- Closes the rear end of a camera's housing tube on a tilting head.
- Datum: the tube's axis.
- The tube's end is 92 × 92 mm outside. The two upper corners have a radius of 42 mm, the two lower ones 26 mm. The wall is 2.5 mm.
- Threaded M3 inserts in the tube's end: 30 mm above the axis and 30 to either side; 34.5 mm below it and 34.5 to either side.
- Screw heads must not stand out, because the rear sweeps past other parts as the head tilts.
- No cable passes here. The camera inside gives off 4 W.
- Its weight hangs far from the tilt axis, so it should be light.
- Indoor air; it comes off for service.
- 100 a year.

This is a flat lid, so it is cut by laser from aluminium sheet, countersunk at its four holes, tumbled to break the edges and powder coated to match the tube. Aluminium also stands up to countersunk heads, under which a plastic lid would creep. The camera's 4 W don't decide it: the air on the lid's two faces resists the heat with about 27 K/W, and 3 mm of plastic would add only about 1.6 K/W.

The outline is the tube's own, so the edge runs on without a step. The thickness comes from the screws. A countersunk M3 head takes 1.9 mm, so in a 3 mm sheet about 1.1 mm is left under it to bear the clamping force. In a 2 mm sheet the cone would reach almost through, and the head would sit on a sharp edge.

At 3 mm the lid weighs about 60 g, little for the tilt drive. There is no other opening.

CAD program (build123d, mm):

```python
"""Camera back. It lies flat: the tube's axis is z, y points up on the camera, and the outer face is at z = 3."""

from build123d import *

UP, DOWN, FRONT, REAR, LEFT, RIGHT = (Vector(v) for v in ((0, 0, 1), (0, 0, -1), (0, -1, 0), (0, 1, 0), (1, 0, 0), (-1, 0, 0)))
HANGING = (Align.CENTER, Align.CENTER, Align.MAX)
CLEAR = {3: 3.4, 4: 4.5, 5: 5.5, 6: 6.6}
CAMERA = (92, 92)
CAMERA_CAP_T = 3
CAMERA_PORTS = [(30, 30), (-30, 30), (34.5, -34.5), (-34.5, -34.5)]


def seat(point, way):
    """A place on a face, with z pointing out of it: where a hole starts and a screw's head bears."""
    way = Vector(way).normalized()
    across = LEFT if abs(way.X) < 0.9 else REAR
    return Plane(Vector(point), x_dir=across - way * across.dot(way), z_dir=way).location


def seats(points, level, way=UP):
    """Seats on a face square to an axis; the points give the other two coordinates."""
    k = max(range(3), key=lambda i: abs(tuple(way)[i]))
    return [seat((*p[:k], level, *p[k:]), way) for p in points]


def drill(places, d, depth):
    with Locations(*places):
        Cylinder(d / 2, depth, align=HANGING, mode=Mode.SUBTRACT)


def countersink(places, m, depth):
    drill(places, CLEAR[m], depth)
    with Locations(*places):
        Cone(m / 2, 1.12 * m, 0.62 * m, align=HANGING, mode=Mode.SUBTRACT)


def camera_outline(inset=0.0):
    with BuildSketch() as outline:
        Rectangle(CAMERA[0] - 2 * inset, CAMERA[1] - 2 * inset)
        fillet(outline.vertices().group_by(Axis.Y)[-1], 42 - inset)
        fillet(outline.vertices().group_by(Axis.Y)[0], 26 - inset)
    return outline.face()


window = 0

with BuildPart() as cap:
    extrude(camera_outline(), CAMERA_CAP_T)
    countersink(seats(CAMERA_PORTS, CAMERA_CAP_T), 3, CAMERA_CAP_T)
    if window:
        drill(seats([(0, 0)], CAMERA_CAP_T), window, CAMERA_CAP_T)

result = cap.part
```
